- Holds two nylon beams of a robot gripper parallel and in line with each other; three posts share the job.
- Beam faces: 24 mm apart. Datum is the lower beam's top face.
- Lower beam: a 6 mm pocket, 3 mm deep, with an M4 screw coming up through it; its tip reaches 7.3 to 8 mm above the datum.
- Upper beam: a 6 mm through hole, with an M4 screw coming down to 16 mm above the datum.
- A belt clamp slides past two of the posts, 5.6 mm from their axes.
- Load: up to 30 N hanging from the three together, plus the screws' clamping.
- Dry room. Six a year.

The beams have to be spaced and also lined up, because shafts run from one to the other. Screws in clearance holes would only space them. So each end has a pilot, 5.96 mm in a 6 mm hole and 2 mm long, which stops short of the pocket's 3 mm floor and lets the shoulder seat.

The body is 10 mm round bar. That leaves 0.6 mm to the belt clamp and a ring of about 41 mm² bearing on the nylon at each end. The hanging load is trivial for it.

The hole runs right through and is tapped M4 from each end, at least 12 mm deep; the two threads needn't join. The screws reach 8 mm past each shoulder at most, which is 10 mm in from the pilot's face, so their tips stay 8 mm apart within the 24 mm.

Brass C360 turns and taps cleanly. The bar is sawn, then each end is faced, turned to its pilot, drilled and tapped. The outer edges have 0.3 mm chamfers, which lead the pilots into the beams.

The part in CadQuery (millimetres):

```python
"""Post."""

import cadquery as cq

LEAD_IN = 0.3
BEAM_GAP = 24
POST_D, POST_PILOT_D, POST_PILOT_L, POST_PLAY = 10, 6, 2, 0.04  # the pilots line one beam up with the other

pilots = (
    cq.Workplane("XY", origin=(0, 0, -POST_PILOT_L))
    .circle((POST_PILOT_D - POST_PLAY) / 2)
    .extrude(BEAM_GAP + 2 * POST_PILOT_L)
    .edges("%CIRCLE")
    .chamfer(LEAD_IN)
)

post = (
    cq.Workplane("XY")
    .circle(POST_D / 2)
    .extrude(BEAM_GAP)
    .edges("%CIRCLE")
    .chamfer(LEAD_IN)
    .union(pilots)
    .faces(">Z")
    .workplane(origin=(0, 0, 0))
    .hole(4)
)

result = post
```
